Each end of two drive belts on a C-arm has to be held down where its last eight teeth lie in grooves, over 64 mm, against a pull of 1.5 kN along the belt. The belt is 30 mm wide and 4 mm thick, and its outer edge is flush with the edge of its seat; two M6 threads lie 23 mm inward from the belt's centre line, 28 mm apart. Half the seats are flat and half bulge to a radius of 1,020 mm, a cover leaves 18 mm above the flat ones, and a year's production takes 1,200 pieces.

The grooves carry the pull, so the clamp only has to keep the teeth from climbing out or walking sideways. A plain plate does that: S235 flat bar, sawn to 64 mm to cover all eight teeth, then slotted and drilled on the mill, and zinc-plated.

There are threads on one side of the belt only. The plate is therefore 56 mm wide and bridges the belt with a slot 30.4 mm wide and 4 mm deep. The belt itself props the far side.

Beyond the belt a 2.8 mm lip hangs over the edge of the seat and stops the teeth from creeping outward.

The plate is 10 mm thick, which leaves 6 mm above the belt. With low button heads it stands less than 14 mm high. On the curved seats a flat underside is good enough, as the surface falls away by only 0.5 mm at each end.

CAD program (build123d, mm):

```python
"""Belt clamp."""

from collections import namedtuple
from dataclasses import dataclass, replace
from math import ceil
from build123d import *

UP = (0, 0, 1)
ON_BASE = (Align.CENTER, Align.CENTER, Align.MIN)
HANGING = (Align.CENTER, Align.CENTER, Align.MAX)
Thread = namedtuple("Thread", "pitch pilot clearance head counterbore key")  # ISO 261, ISO 273, ISO 4762
THREADS = {
    3: Thread(0.5, 2.5, 3.4, 5.5, 6.5, 2.5),
    4: Thread(0.7, 3.3, 4.5, 7, 8.5, 3),
    5: Thread(0.8, 4.2, 5.5, 8.5, 10.5, 4),
    6: Thread(1, 5, 6.6, 10, 11.5, 5),
    8: Thread(1.25, 6.8, 9, 13, 15, 6),
    10: Thread(1.5, 8.5, 11, 16, 18, 8),
    12: Thread(1.75, 10.2, 13.5, 18, 20, 10),
}
Post = namedtuple("Post", "across stud")
POSTS = {3: Post(5.5, 6), 5: Post(8, 8), 8: Post(13, 14)}  # hexagon standoffs, by thread


def facing(origin, up, across=None):
    return Location(Plane(origin, x_dir=across, z_dir=up))


def seats(up, points):
    return [facing(point, up) for point in points]


def grid(xs, ys, zs):
    return [(x, y, z) for x in xs for y in ys for z in zs]


def both(half, middle=0):
    return middle - half, middle + half


@dataclass
class Screws:
    """Like screws. A seat is where a head bears; grip is what it clamps; post is the length of a standoff under that. All go in with threadlocker."""

    d: int
    length: float
    grip: float
    seats: list
    standard: str = "ISO4762"
    post: float = 0

    def at(self, *places):
        return replace(self, seats=[place * seat for place in places for seat in self.seats])

    @property
    def mouths(self):
        return [seat * Pos(0, 0, -self.grip - self.post) for seat in self.seats]

    @property
    def thread_depth(self):
        return ceil((POSTS[self.d].stud if self.post else self.length - self.grip) + 1.5 * THREADS[self.d].pitch)


BELT_PITCH = 8
ORBIT_BELT_T = 4
ORBIT_BELT_WIDTH = 30
CLAMP_T = 10
CLAMP_TEETH = 8
CLAMP_LENGTH = CLAMP_TEETH * BELT_PITCH
CLAMP_X, CLAMP_SLOT = (-18, 38), ORBIT_BELT_WIDTH + 0.4  # the slot's outer lip keeps the teeth from walking out of their grooves
CLAMP_SCREWS = Screws(6, 20, CLAMP_T, seats(UP, grid([ORBIT_BELT_WIDTH / 2 + 8], both(14), [CLAMP_T])), "ISO7380")


def block(xs, ys, zs, mode=Mode.ADD):
    with Locations((sum(xs) / 2, sum(ys) / 2, sum(zs) / 2)):
        Box(*(abs(b - a) for a, b in (xs, ys, zs)), mode=mode)


def drill(screws, sink=0, depth=None):
    """Clearance holes; with sink, a counterbore or spot face that reaches so far above the seat."""
    thread = THREADS[screws.d]
    with Locations(*(seat * Pos(0, 0, 1) for seat in screws.seats)):
        Cylinder(thread.clearance / 2, (depth or screws.grip) + 2, align=HANGING, mode=Mode.SUBTRACT)
    if sink:
        with Locations(*screws.seats):
            Cylinder(thread.counterbore / 2, sink, align=ON_BASE, mode=Mode.SUBTRACT)


with BuildPart() as clamp:
    block(CLAMP_X, both(CLAMP_LENGTH / 2), (0, CLAMP_T))
    block(both(CLAMP_SLOT / 2), both(CLAMP_LENGTH / 2), (0, ORBIT_BELT_T), Mode.SUBTRACT)
    drill(CLAMP_SCREWS)

result = clamp.part
```
